The gate stands between a filament and an ion trap. Switched from -150 to +150 V, it stops electrons or lets them through to a 1.5 mm hole on the axis.

Heights are from the top of its contact ring, z = 0.
- A wave washer, 21.6 x 17.8 mm and 1.4 mm high as fitted, stands on the contact ring, pushes the gate up with 8 N and feeds it.
- Contact ring: 17.9 mm bore. Below it, from z = -0.2, an insulator with a 17.7 mm bore centres the gate.
- Inside: filament parts out to a radius of 7.15 mm and up to z = 6.45.
- Above: a centring ring with a 6.1 mm bore, its underside at z = 9.2.
- The trap's cap, near earth: a cone of radius 19.8 - z, with an R6 tip at z = 17.3.
- The filament's space must be pumped.
- 250 °C; 300 needed yearly.

One turned piece keeps cup and nozzle on the same axis. It is 304, electropolished to take off burrs that would invite discharge.

The cup is 17.5 mm outside with a 16 mm bore, which clears the filament parts by 0.85 mm. A 22 mm rim, 1 mm thick, rests on the wave washer. Below the rim a 3 mm skirt passes through washer and contact ring and enters the insulator by 1.4 mm, with 0.1 mm of play all round.

The roof's outer face is at z = 9.2, where the centring ring sits. From it a 6 mm tube with a 4 mm bore carries the electrons on to z = 15.1. That brings them within 2.2 mm of the cap on the axis, while the tube's edge stays about 1.2 mm from the cone. Four 3 mm holes in the cup's wall let the filament's space be pumped.

CAD program (build123d, mm):

```python
"""Electron gate; here z = 0 is the skirt's lower end, 1.6 mm below the top of the contact ring."""

from math import cos, radians, sin
from build123d import *

COLLAR_D = 22
GATE_D, GATE_BORE, GATE_BORE_DEPTH, GATE_CUP_H = 17.5, 16, 10, 10.8
GATE_SKIRT, GATE_RIM_T, GATE_TUBE_D, GATE_H, GATE_HOLE_D = 3, 1, 6, 16.7, 4
GATE_VENTS, GATE_VENT_D, GATE_VENT_Z = 4, 3, 6.5  # the filament is pumped through these
ON_BASE = (Align.CENTER, Align.CENTER, Align.MIN)


def polar(r, angle):
    return r * cos(radians(angle)), r * sin(radians(angle))


def radial(angle, r, z):
    """A place on a cylinder, its z pointing outward and its y upward."""
    return Location(Plane((*polar(r, angle), z), x_dir=(*polar(1, angle + 90), 0), z_dir=(*polar(1, angle), 0)))


with BuildPart() as gate:
    Cylinder(GATE_D / 2, GATE_CUP_H, align=ON_BASE)
    Cylinder(GATE_TUBE_D / 2, GATE_H, align=ON_BASE)
    with Locations((0, 0, GATE_SKIRT)):
        Cylinder(COLLAR_D / 2, GATE_RIM_T, align=ON_BASE)
    with Locations(Rot(X=180)):
        CounterBoreHole(GATE_HOLE_D / 2, GATE_BORE / 2, GATE_BORE_DEPTH)
    with Locations(*[radial(i * 360 / GATE_VENTS, GATE_D / 2, GATE_VENT_Z) for i in range(GATE_VENTS)]):
        Hole(GATE_VENT_D / 2, GATE_VENT_D)

result = gate.part
```
